This is the base of a clamp head that holds a thin upright pipe. Datum: middle of the rear mounting face, at the underside; distances run forward. An air cylinder, 32 wide, 20 high and 50 long, lies from 2 to 52 mm with its axis 11 mm up, held by M4 screws from above at 42 mm, 12 to either side. It pushes a 32 mm wide crosshead with 100 N from 68 to 88 mm; cam pins load that 12.5 mm below the axis. Two flat levers swing under the body on M4 shoulder screws at 38 mm, 22 to either side. A sprung plunger, collar 11.9 mm, needs 12 mm of depth from the front, 11 mm up. The pipe stands at 144 mm. Two 4 mm dowels, 12 long, 22 to either side and 17 up, locate the rear on a 6 mm plate. M4 threads hold an angle on top and two rubber buffers below, all at 16 mm, 22 to either side. M3 screws hold a face plate on the front, 14 to either side and 11 up, and a keeper for the levers on the underside, in the middle at 106 and 114 mm. The head passes between 16 mm posts 114 mm apart. 120 a year.

The cylinder, crosshead and levers must line up, so I mill one block of 6061, 55 x 132 x 25 mm, and anodise it. It leaves over 20 mm to each post.

A pocket 33 mm wide and 21 mm deep, open below and behind, takes cylinder and crosshead. That leaves 11 mm walls for the lever screws and a 4 mm roof, enough for countersunk M4 heads.

The cam pins tilt the crosshead with 100 x 12.5 = 1.25 Nm, which would bend the rod. So each wall has a groove 4 mm high and 2 mm deep, level with the rod's axis, for runners on the crosshead. The grooves flare at the rear, where it slides in. Pocket, grooves and lever pivots are cut in one holding.

The front 31 mm stays solid. It holds the 12 mm plunger bore, with a 3 mm hole on to the pocket for the sensor's lead. The dowel holes are 3.98 mm for a press fit.

CAD program (build123d, mm):

```python
"""Clamp body.

The origin is on the underside, 26 mm in front of the rear mounting face; the front looks to -y.
HEAD_Z and DOWEL_Z are heights above the ground that the machine stands on.
"""

from build123d import *

UP = (0, 0, 1)
DOWN = (0, 0, -1)
RIGHT = (1, 0, 0)
FRONT = (0, -1, 0)
BACK = (0, 1, 0)
SIDES = (-1, 1)
CUT = Mode.SUBTRACT
PITCH = {3: 0.5, 4: 0.7, 5: 0.8, 6: 1, 8: 1.25, 16: 2}  # ISO 261 coarse
CORE = {3: 2.5, 4: 3.3, 5: 4.2, 6: 5, 8: 6.8, 16: 14}
CLEAR = {3: 3.4, 4: 4.5, 5: 5.5, 6: 6.6, 8: 9}  # ISO 273 medium
SINK = 2.24  # ISO 10642 head over thread size
LEAD_IN = 0.5
CARRIAGE_D = 52
HANGER_T = 6
HANGER_Y = CARRIAGE_D / 2
DOWEL_X = 22
DOWEL_Z = 1046
DOWEL_L = 12
HEAD_W, HEAD_H, HEAD_Z, HEAD_FRONT, NOSE_Z = 55, 25, 1029, -106, 11
BUFFERS = [(sx * 22, 10) for sx in SIDES]
ANGLE_SCREWS = [(sx * 22, 10) for sx in SIDES]
FACE_SCREW_X = 14
POCKET_W, POCKET_H, POCKET_FRONT, POCKET_R = 33, 21, -75, 5.5
GRIP_H = 20
GRIP_SCREWS = [(sx * 12, -16) for sx in SIDES]
GRIP_AXIS = HEAD_Z + POCKET_H - GRIP_H / 2
WAY_W, WAY_H, WAY_R, WAY_FRONT, WAY_MOUTH = 37, 4, 6, -74, 1.25  # the crosshead's two greased grooves, level with the cylinder's axis
PIN_D = 4
PRESS_HOLE = 3.98
LEVER_X = 22
LEVER_Y = -12
KEEPER_Y = -84
KEEPER_SCREWS = (-4, 4)
COLLAR_L = 8
PLUNGER_TRAVEL = 4
PLUNGER_BORE = 12
PLUNGER_DEPTH = COLLAR_L + PLUNGER_TRAVEL
LEAD_HOLE = 3


def at(x, y, z, way=UP, turn=0):
    """A place whose own z points along way; on a wall, its own y points up."""
    return Plane((x, y, z), RIGHT if way[2] else Vector(UP).cross(Vector(way)), way).location * Rot(0, 0, turn)


def about(size, middle=0):
    return middle - size / 2, middle + size / 2


def block(xs, ys, zs, mode=Mode.ADD):
    with Locations((min(xs), min(ys), min(zs))):
        Box(abs(xs[1] - xs[0]), abs(ys[1] - ys[0]), abs(zs[1] - zs[0]), align=Align.MIN, mode=mode)


def rods(d, starts, way, length, mode=Mode.ADD):
    with Locations(*[at(*p, way) for p in starts]):
        Cylinder(d / 2, length, align=(Align.CENTER, Align.CENTER, Align.MIN), mode=mode)


def drill(d, starts, way, depth):
    rods(d, starts, way, depth, CUT)


def blind_tap(size, starts, way, depth):
    drill(size, starts, way, depth)
    drill(CORE[size], starts, way, depth + 2 * PITCH[size])


def mouths(d, starts, way, depth=LEAD_IN):
    """A 45 degree lead-in or countersink on holes of diameter d."""
    with Locations(*[at(*p, way) for p in starts]):
        Cone(d / 2 + depth, d / 2, depth, align=(Align.CENTER, Align.CENTER, Align.MIN), mode=CUT)


def countersunk(size, starts, way, depth):
    drill(CLEAR[size], starts, way, depth)
    mouths(CLEAR[size], starts, way, (SINK * size - CLEAR[size]) / 2)


def level(points, z):
    return [(x, y, z) for x, y in points]


LEVER_PIVOTS = [(sx * LEVER_X, LEVER_Y) for sx in SIDES]
KEEPER_TAPS = [(0, KEEPER_Y + y) for y in KEEPER_SCREWS]
FACE_SCREWS = [(sx * FACE_SCREW_X, 0) for sx in SIDES]
HEAD_TAP = {3: 7.5, 4: 8.5}
DOWEL_HOLES = [(sx * DOWEL_X, HANGER_Y, DOWEL_Z - HEAD_Z) for sx in SIDES]
WAY_MOUTHS = [(sx * POCKET_W / 2, HANGER_Y, GRIP_AXIS - HEAD_Z) for sx in SIDES]

with BuildPart() as body:
    block(about(HEAD_W), (HEAD_FRONT, HANGER_Y), (0, HEAD_H))
    with BuildSketch():
        with Locations((0, POCKET_FRONT)):
            RectangleRounded(POCKET_W, HANGER_Y - POCKET_FRONT + 2 * POCKET_R, POCKET_R, align=(Align.CENTER, Align.MIN))
    extrude(amount=POCKET_H, mode=CUT)
    with BuildSketch(Plane.XY.offset(GRIP_AXIS - HEAD_Z)):
        with Locations((0, WAY_FRONT)):
            RectangleRounded(WAY_W, HANGER_Y - WAY_FRONT + 2 * WAY_R, WAY_R, align=(Align.CENTER, Align.MIN))
    extrude(amount=WAY_H / 2, both=True, mode=CUT)
    mouths(WAY_H, WAY_MOUTHS, FRONT, WAY_MOUTH)
    nose = [(0, HEAD_FRONT, NOSE_Z)]
    drill(PLUNGER_BORE, nose, BACK, PLUNGER_DEPTH)
    mouths(PLUNGER_BORE, nose, BACK)
    drill(LEAD_HOLE, nose, BACK, POCKET_FRONT - HEAD_FRONT)
    blind_tap(3, [(x, HEAD_FRONT, NOSE_Z) for x, _ in FACE_SCREWS], BACK, HEAD_TAP[3])
    blind_tap(3, level(KEEPER_TAPS, 0), UP, HEAD_TAP[3] - 1)
    blind_tap(4, level(LEVER_PIVOTS + BUFFERS, 0), UP, HEAD_TAP[4])
    drill(PRESS_HOLE, DOWEL_HOLES, FRONT, DOWEL_L - HANGER_T)
    drill(PIN_D - 0.2, DOWEL_HOLES, FRONT, DOWEL_L - HANGER_T + 1)
    mouths(PRESS_HOLE, DOWEL_HOLES, FRONT)
    blind_tap(4, level(ANGLE_SCREWS, HEAD_H), DOWN, HEAD_TAP[4])
    countersunk(4, level(GRIP_SCREWS, HEAD_H), DOWN, HEAD_H - POCKET_H)

result = body.part
```
